Between the cross rail at each end of a grill's bowl and the post beside it there is a 10 mm gap, and this piece bridges it. It hands the bowl's weight to the post: with the grate, the food and a loaded side board resting on the rim, up to 350 N downward. The rail's face is 30 mm high, and its top is the datum. The post is 25 mm wide and centred on the joint. Two grate guides slide up and down through the same gap, one on each side, with their near faces 14 mm from the centre line and 1.5 mm of sideways play. Both neighbours are mild steel and are welded to it. Rain gets in here. The yearly quantity is 4,000.

Passing guides limit the width: with their play taken up, they come within 12.5 mm of the centre line. A piece 20 mm wide ends at 10 mm and leaves 2.5 mm at worst.

I use a short length of flat-sided tube, 10 x 20 x 2 mm in S235, standing upright. Its 10 mm depth fills the gap without machining, and its rounded corners leave a groove for the weld on each side. Sawn to 28 mm, it sits within the rail's 30 mm height, so the welds have nearly the full face to run along. At 350 N the two 2 mm side walls, 28 mm long, carry about 3 MPa in shear.

Both ends stay open, so water runs straight through. The sawn edges are tumbled, and the piece is painted with the frame.

The part in CadQuery (millimetres):

```python
"""Post spacer."""

import cadquery as cq

WALL = 2  # of tubes, rails and caps
TUBE_R = 3  # outside corner of all tubes
RIM = 30
SPACER_W, SPACER_T = 20, 10  # tube that holds the end rail off the post, clear of the guides


def tube(width, height, length):
    outer = cq.Workplane("XY").rect(width, height).extrude(length).edges("|Z").fillet(TUBE_R)
    inner = (
        cq.Workplane("XY")
        .rect(width - 2 * WALL, height - 2 * WALL)
        .extrude(length)
        .edges("|Z")
        .fillet(TUBE_R - WALL)
    )
    return outer.cut(inner)


spacer = tube(SPACER_T, SPACER_W, WALL - RIM)

result = spacer
```
